A stabiliser leg swings on a vertical hinge between two horizontal frame plates. A beam slides through the leg's middle, so no pin can pass right through; each plate gets a short hinge pin of its own. Please design that pin.

Measure from the plate's outer face, along the hinge axis. The plate is 15 mm thick with a 50 mm bore. Then come 0.3 mm of play, a 1 mm shim, a 2 mm bush flange and a 20 mm pad on the leg, whose bronze bush has a 50 mm bore. The leg's tube starts at 38.3 mm. A side wall leaves 63 mm around the axis outside the plate.

The foot carries up to 25 kN, 1105 mm out. The two pins bear 220 mm apart, so each takes 126 kN sideways. The leg is swung by hand, in mud. It must be removable from outside. We use 240 a year.

Bending decides whether a 50 mm pin is enough. The load acts in the pad's middle, 20.8 mm from the plate's middle: 126 kN x 20.8 mm / 12,270 mm³ = 214 MPa. C45 carries that without hardening. It is turned from bar and zinc plated against the mud.

The shank is 49.94 mm in diameter, which leaves 0.06 mm in the bores. It is 37 mm long, so it fills nearly all of the bush and still stops 1.3 mm short of the leg's tube. A 2 mm long taper at its tip helps it into the bush.

A head of 110 mm diameter and 12 mm thickness lies on the plate's outer face, inside the 63 mm radius. Four M12 bolts through it, on a 58 mm square, go into threads in the plate. They keep the pin from turning or dropping out. They also keep it from tilting, as the short bore can't hold 126 kN x 20.8 mm = 2620 N m alone. If the head tips about the shank's edge, 25 mm from the axis, the bolts lie 66, 25 and 25 mm from there at worst, and the farthest pulls 2620 N m / (66 + 2 x 25² / 66) mm = 31 kN. So they are of grade 8.8 and tightened to 85 N m, which clamps with about 40 kN each.

Once they are undone, a clean pin comes out from outside. One that mud and rust hold gives no grip: its head lies flat on the plate, and the leg's tube shuts in its other end. So the head has two M12 threads right through, 41 mm from the axis on opposite sides, midway between bolt holes. Two M12 bolts 60 mm long, threaded up to their heads and screwed in there, press on the plate and push the pin right out: even if the last 5 mm under their heads don't screw in, they reach 60 - 12 - 5 = 43 mm beyond the head, and the shank is 37 mm long. The pin's own bolts are 25 mm long and would stop after 13 mm. Until they are needed, the two threads are filled with grease to keep the mud out.

The model, in CadQuery:

```python
"""Stub pin. z = 0 is the plate's outer face; the shank points to -z, into the leg."""

import cadquery as cq

CLEAR = {3: 3.4, 6: 6.6, 8: 9, 10: 11, 12: 13.5, 16: 17.5, 20: 22}  # ISO 273, medium
HEAVY_T = 15
SHIM_T = 1
HINGE_PAD_T = 20
THRUST_T = 2
STUB_HEAD, STUB_HEAD_T, STUB_SCREWS = 110, 12, [(x, y) for x in (-29, 29) for y in (-29, 29)]
STUB_JACKS = [(-41, 0), (41, 0)]  # midway between the screws
PIN_D = 50
PIN_PLAY = 0.06


def turned(profile):
    """A turned piece, from the corners (diameter, z) of its half section."""
    return cq.Workplane("XZ").polyline([(d / 2, z) for d, z in profile]).close().revolve(360, (0, 0, 0), (0, 1, 0))


STUB_L = HEAVY_T + SHIM_T + THRUST_T + HINGE_PAD_T - 1
STUB_PROFILE = [(0, -STUB_L), (PIN_D - 3, -STUB_L), (PIN_D - PIN_PLAY, 2 - STUB_L), (PIN_D - PIN_PLAY, 0), (STUB_HEAD, 0), (STUB_HEAD, STUB_HEAD_T - 1), (STUB_HEAD - 2, STUB_HEAD_T), (0, STUB_HEAD_T)]

pin = (
    turned(STUB_PROFILE)
    .faces(">Z").workplane(origin=(0, 0, 0))
    .pushPoints(STUB_SCREWS).hole(CLEAR[12])
    .faces(">Z").workplane(origin=(0, 0, 0))
    .pushPoints(STUB_JACKS).hole(12)  # M12 threads: bolts in them push a stuck pin out
)

result = pin
```
